Landing leg for one corner of a 60 kg jet drone, joining a nozzle mounting to a ground skid.

Datum: the nozzle's swivel axis, on the vertical mounting face; y up, the aircraft's middle toward −x. The leg lies inboard of the face.
- Mounting: M5 fixings at (±85, −34) and (±42, −56).
- Two beams above: undersides at y −26, from x ±80 to ±96.
- Ground: y −184.
- Skid: a channel 25 mm high and 15 mm deep with 2 mm walls. Its end is at x −216 and it runs on toward −x. Its web is flush with the mounting face; M4 screws at x −229, y −176.5 and −166.5.
- A 94 mm disc turns about the axis just inboard of the face.
- Landing: 870 N upward from the ground.
- 50 of this hand a year.

The load should go straight up into the beams, not through bolts. So the leg is a flat plate whose two upper shoulders meet the beams' undersides, with the four M5 fixings holding it in place. They also keep it from tipping, since the foot runs from x −34 to −216, past the nearer beam. With all 870 N at the far end, the leg tips about its shoulder's edge at x −93 with 870 × 0.123 = 107 N m. The fixing at x 85 could hold that alone, with 107 / 0.178 = 600 N, or 42 MPa over an M5's 14.2 mm².

I cut it from 15 mm 6061-T6 by laser and mill the step and edges. The thickness follows from the skid: a 13 mm tongue fills the channel, and a 2 mm step lets the channel's web lie flush. The tongue is 20.6 mm high in a 21 mm opening and takes the two M4 screws.

The foot stands on the ground beside the skid's end. The top is cut away, with a 52 mm radius about the axis, leaving 5 mm round the disc. Three raked slots, 102 × 18 mm, save about 220 g. The leg still weighs about 0.9 kg and has no spring, which is the price of a plain plate.

The part in CadQuery (millimetres):

```python
"""Mirrored leg. Front right and rear left."""

import math
import cadquery as cq

CLEAR = {3: 3.4, 4: 4.5, 5: 5.5, 6: 6.6}  # ISO 273 medium
ENGINE_X, ENGINE_Z = 442, 184
STRAP_T = 2
BEAM_H = 25
BEAM_TOP = ENGINE_Z - STRAP_T / 2
LOWER_BOLT = (85, -34)
LEG_SCREW = (42, -56)
LEVER_D = 94
LEG_T, LEG_HALF, LEG_KNEE, HEEL_X, TOE_X = 15, 93, 118, 408, 200
LEG_SLOT_X, LEG_SLOT_Z, LEG_SLOT_L, LEG_SLOT_H, LEG_SLOT_RAKE = 298, 24, 102, 18, 19
LEG_SLOT_STEP = (39, 37)
SKID_L = 452
SKID_H = 25
SKID_T = 2
SKID_PLAY = 0.2
SKID_SCREW_X, SKID_SCREW_PITCH = 213, 10
BOTH = (-1, 1)


def outline(*corners):
    """A closed wire through corners (x, y) or (x, y, radius)."""
    points, ends = [cq.Vector(c[0], c[1]) for c in corners], []
    for k, (p, corner) in enumerate(zip(points, corners)):
        back, on = (points[k - 1] - p).normalized(), (points[(k + 1) % len(points)] - p).normalized()
        half, radius = back.getAngle(on) / 2, corner[2] if len(corner) > 2 else 0
        reach = radius / math.tan(half)
        middle = p + (back + on).normalized() * (radius / math.sin(half) - radius) if radius else None
        ends.append((p + back * reach, middle, p + on * reach))
    wire = cq.Workplane("XY").moveTo(ends[-1][2].x, ends[-1][2].y)
    for start, middle, end in ends:
        wire = wire.lineTo(start.x, start.y)
        if middle is not None:
            wire = wire.threePointArc((middle.x, middle.y), (end.x, end.y))
    return wire.close()


def mirrored(half):
    """The corners of a symmetric outline, from those of its +x half."""
    return [*half, *[(-c[0], *c[1:]) for c in half[::-1]]]


def on_leg(x, z, *radius):
    return ENGINE_X - x, z - ENGINE_Z, *radius


LEG_TENON_HOLES = [on_leg(SKID_SCREW_X, SKID_H / 2 + b * SKID_SCREW_PITCH / 2) for b in BOTH]
LEG_SHOULDER = SKID_L / 2 + SKID_PLAY


def make_leg():
    """Front left and rear right; the outer face lies on z = 0."""
    top, outer, inner = BEAM_TOP - BEAM_H, ENGINE_X + LEG_HALF, ENGINE_X - LEG_HALF
    shoulder, low, high = LEG_SHOULDER, SKID_T + SKID_PLAY, SKID_H - SKID_T - SKID_PLAY
    corners = [(outer, top), (outer, LEG_KNEE, 6), (HEEL_X, 0, 6), (shoulder, 0), (shoulder, low), (TOE_X, low, 1), (TOE_X, high, 1), (shoulder, high),
               (shoulder, SKID_H), (253, SKID_H, 10), (inner, LEG_KNEE + 2, 10), (inner, top),
               (ENGINE_X - 72, top), (ENGINE_X - 56, top - 20, 8), (ENGINE_X + 56, top - 20, 8), (ENGINE_X + 72, top)]
    leg = outline(*[on_leg(*c) for c in corners]).extrude(-LEG_T)
    leg = leg.cut(cq.Workplane("XY").circle(LEVER_D / 2 + 5).extrude(-LEG_T))  # room for the lever
    for k in range(3):
        x, z = LEG_SLOT_X + k * LEG_SLOT_STEP[0], LEG_SLOT_Z + k * LEG_SLOT_STEP[1]
        slot = [(x, z), (x + LEG_SLOT_L, z), (x + LEG_SLOT_L + LEG_SLOT_RAKE, z + LEG_SLOT_H), (x + LEG_SLOT_RAKE, z + LEG_SLOT_H)]
        leg = leg.cut(outline(*[on_leg(*c, 1.5) for c in slot]).extrude(-LEG_T))
    tenon = [(shoulder, -1), (TOE_X - 1, -1), (TOE_X - 1, SKID_H + 1), (shoulder, SKID_H + 1)]
    leg = leg.cut(outline(*[on_leg(*c) for c in tenon]).extrude(-SKID_T))  # the skid lies flush
    for diameter, points in (
        (CLEAR[5], mirrored([LOWER_BOLT])),
        (5, mirrored([LEG_SCREW])),
        (4, LEG_TENON_HOLES),
    ):
        leg = leg.cut(cq.Workplane("XY").pushPoints(points).circle(diameter / 2).extrude(-LEG_T))
    return leg


result = make_leg().mirror("YZ")
```
